This is the fixed top of a hanging gas purifier. It joins two pipes to a screw-on shell and a cartridge inside it. Datum: the shoulder where the shell's rim stops, z up, inlet at -y.

- Pipes: 1/4-18 NPT male, in line along y.
- Bracket on top: 1/4-20 screws at (12.7, -12.7) and (-12.7, 12.7).
- Shell: 50.8 mm outside; lead-in from 40.8 mm, seal bore 39.3 mm at 2 to 10 mm deep, then 1-1/2-12 UNF to 30 mm.
- Shell O-ring: 34.59 × 2.62 mm, carried here.
- Cartridge: 15 mm stop flange at z = -17. Above it, a 12.2 mm land with a 9.25 × 1.78 mm O-ring, 5.6 mm long, then 3/8-24 UNF up to 19 mm. Its 29 mm body starts 3 mm below the stop.
- Inlet feeds the shell; cartridge feeds the outlet. Passages 6 mm or more.
- 138 bar, 16.7 kN on the shell thread; 1-1/2 inch wrench.
- 2,000 a year.

Two pipe threads, a large male thread and crossing drillings in a pressure part suit free-cutting brass C360, turned from bar, milled and nickel plated.

The body is 50.8 mm across and 19 mm high, which leaves at least 2.6 mm of metal above and below the port threads. Flats 38.1 mm apart take the wrench.

The spigot's groove has a 35.2 mm root. With the 39.3 mm bore it leaves 2.05 mm for the 2.62 mm ring, a squeeze of about 22%.

A 31 mm recess, 12 mm deep, takes the cartridge's top. It stops at z = -17, so the first 4.5 mm of thread stands on solid metal. The hollow wall below carries about 0.7 of the 16.7 kN on 240 mm², or 49 MPa.

The feed drilling stands 11 mm off the axis. It clears the cartridge's flange by 0.5 mm and breaks into the inlet's floor. The centre socket meets a 6 mm cross drilling to the outlet. Engraved arrows show the flow.

The model, in OpenSCAD:

```openscad
// Head. Origin on the shoulder that stops the shell.

$fn = 96;
eps = 0.01;

BODY_D = 50.8;
EDGE = 0.3;  // broken edges
GROOVE_EDGE = 0.15;  // those of the spigot's O-ring groove
DRILL_POINT = 140;
PASSAGE_D = 6;  // gas drillings
PORT_D = 13.6;
PORT_CORE = 11.5;
PORT_TAPER = 1 / 16;
MOUNT_D = 6.35;
MOUNT_CORE = 5.1;
NIPPLE_D = 9.525;
NIPPLE_CORE = 8.5;
SPIGOT_CREST = 37.95;
SEAL_ROOT = 35.2;
SEAL_LAND = 39.2;
SEAL_FROM = 3;
SEAL_TO = 6.6;
SEAL_END = 8.2;
RING_BORE = 12.3;
RING_MOUTH = 13.3;
RING_LEAD = 1.3;
HEAD_H = 19;
HEAD_CHAMFER = 0.8;
FLATS = 38.1;  // for a 1-1/2 inch wrench
FLAT_DEPTH = 12.7;
PORT_Z = HEAD_H / 2;
PORT_MOUTH = 15.5;
PORT_GAUGE = (PORT_MOUTH - PORT_D) / 2;  // the gauge's plane lies at the foot of the countersink
// depths under the crown, and the drill
PORT_THREADED = 12.5;
PORT_DRILLED = 15;
PORT_DRILL = 10.7;
PORT_BORED = PORT_GAUGE + (PORT_CORE - PORT_DRILL) / PORT_TAPER;
ARROW_Y = 14;
ARROW_L = 5;
ARROW_W = 1;
ARROW_DEPTH = 0.3;
BARB_L = 3;
BARB_ANGLE = 40;
ARROW_TIPS = [for (side = [-1, 1]) [0, side * ARROW_Y + ARROW_L / 2]];
ARROW_STROKES = [[ARROW_L, 0], [BARB_L, BARB_ANGLE], [BARB_L, -BARB_ANGLE]];  // length, angle
MOUNT_AT = [[12.7, -12.7], [-12.7, 12.7]];
MOUNT_MOUTH = 7;
MOUNT_TAPPED = 9.5;
MOUNT_DRILLED = 13.5;
SPIGOT_L = 29;
SPIGOT_RELIEF = 4.3;
SPIGOT_CHAMFER = 1.5;
// takes the cartridge's top; the first threads stand on solid metal
RECESS_D = 31;
RECESS_DEPTH = 12;
RECESS_R = 1;
SEAT_Z = RECESS_DEPTH - SPIGOT_L;
// from the cartridge's seat
SOCKET_BORED = 6.5;
SOCKET_TAPPED = 21;
SOCKET_DRILLED = 30;
FEED_Y = -11;  // offset drilling from the floor of the inlet into the shell

function point_length(d) = d / 2 / tan(DRILL_POINT / 2);

// What a diameter of the pipe thread has narrowed to, so deep under the crown.
function port_d(d, depth) = d - (depth - PORT_GAUGE) * PORT_TAPER;

// What a drill takes out below z = 0, with its point.
module drilling(d, depth) {
    rotate_extrude()
        polygon([[0, eps], [0, -depth - point_length(d)], [d / 2, -depth], [d / 2, eps]]);
}

// The room of a 1/4 NPT port below z = 0: countersink, taper thread, taper core and drilling.
module pipe_port() {
    rotate_extrude()
        polygon([
            [0, eps],
            [0, -PORT_DRILLED - point_length(PORT_DRILL)],
            [PORT_DRILL / 2, -PORT_DRILLED],
            [PORT_DRILL / 2, -PORT_BORED],
            [port_d(PORT_CORE, PORT_THREADED) / 2, -PORT_THREADED],
            [port_d(PORT_D, PORT_THREADED) / 2, -PORT_THREADED],
            [PORT_D / 2, -PORT_GAUGE],
            [PORT_MOUTH / 2, 0],
            [PORT_MOUTH / 2, eps]
        ]);
}

// Places its children on the crown, z outwards: side -1 is the inlet, 1 the outlet.
module at_port(side) {
    translate([0, side * BODY_D / 2, PORT_Z])
        rotate([-side * 90, 0, 0])
            children();
}

// Head and hollow spigot with O-ring groove, thread relief and thread
module body() {
    crown = BODY_D / 2;
    land = SEAL_LAND / 2;
    root = SEAL_ROOT / 2;
    thread = SPIGOT_CREST / 2;
    recess = RECESS_D / 2;
    relief = SEAL_END + SPIGOT_RELIEF;
    rotate_extrude($fn = 192)
        polygon(concat(
            [[0, HEAD_H], [0, SEAT_Z]],
            [for (a = [90 : -7.5 : 0])
                [recess - RECESS_R + RECESS_R * cos(a), SEAT_Z - RECESS_R + RECESS_R * sin(a)]],
            [
                [recess, -SPIGOT_L + EDGE],
                [recess + EDGE, -SPIGOT_L],
                [thread - SPIGOT_CHAMFER, -SPIGOT_L],
                [thread, -SPIGOT_L + SPIGOT_CHAMFER],
                [thread, -relief],
                [root, -relief],
                [root, -SEAL_END],
                [land - EDGE, -SEAL_END],
                [land, -SEAL_END + EDGE],
                [land, -SEAL_TO - GROOVE_EDGE],
                [land - GROOVE_EDGE, -SEAL_TO],
                [root, -SEAL_TO],
                [root, -SEAL_FROM],
                [land - GROOVE_EDGE, -SEAL_FROM],
                [land, -SEAL_FROM + GROOVE_EDGE],
                [land, 0],
                [crown - EDGE, 0],
                [crown, EDGE],
                [crown, HEAD_H - HEAD_CHAMFER],
                [crown - HEAD_CHAMFER, HEAD_H]
            ]
        ));
}

// What is milled off beside the flat on +x, with its broken top edge
module wrench_flat() {
    flat = FLATS / 2;
    rotate([90, 0, 0])
        linear_extrude(height = 2 * BODY_D, center = true)
            polygon([
                [flat, HEAD_H - FLAT_DEPTH],
                [BODY_D, HEAD_H - FLAT_DEPTH],
                [BODY_D, HEAD_H + eps],
                [flat - EDGE - eps, HEAD_H + eps],
                [flat, HEAD_H - EDGE]
            ]);
}

module mounting_hole() {
    rotate_extrude()
        polygon([
            [0, eps],
            [0, -MOUNT_TAPPED],
            [MOUNT_D / 2, -MOUNT_TAPPED],
            [MOUNT_D / 2, -(MOUNT_MOUTH - MOUNT_D) / 2],
            [MOUNT_MOUTH / 2, 0],
            [MOUNT_MOUTH / 2, eps]
        ]);
    drilling(MOUNT_CORE, MOUNT_DRILLED);
}

module arrow() {
    for (stroke = ARROW_STROKES)
        rotate(stroke[1])
            hull() {
                circle(d = ARROW_W);
                translate([0, -stroke[0]]) circle(d = ARROW_W);
            }
}

// The cartridge's socket below z = 0
module socket() {
    rotate_extrude()
        polygon([
            [0, eps],
            [0, -SOCKET_TAPPED],
            [NIPPLE_D / 2, -SOCKET_TAPPED],
            [NIPPLE_D / 2, -SOCKET_BORED],
            [RING_BORE / 2, -SOCKET_BORED],
            [RING_BORE / 2, -RING_LEAD],
            [RING_MOUTH / 2, 0],
            [RING_MOUTH / 2, eps]
        ]);
    drilling(NIPPLE_CORE, SOCKET_DRILLED);
}

difference() {
    body();

    // Wrench flats
    wrench_flat();
    mirror([1, 0, 0]) wrench_flat();

    // Mounting holes
    for (at = MOUNT_AT)
        translate([at[0], at[1], HEAD_H]) mounting_hole();

    // Flow arrows
    translate([0, 0, HEAD_H - ARROW_DEPTH])
        linear_extrude(height = ARROW_DEPTH + eps)
            for (tip = ARROW_TIPS)
                translate(tip) arrow();

    // Two like ports
    for (side = [-1, 1])
        at_port(side) pipe_port();

    // The cartridge's socket leads straight to the outlet; the inlet feeds the shell
    at_port(1) drilling(PASSAGE_D, BODY_D / 2);
    translate([0, 0, SEAT_Z])
        mirror([0, 0, 1]) {
            socket();
            translate([0, FEED_Y, 0]) drilling(PASSAGE_D, PORT_Z - SEAT_Z);
        }
}
```
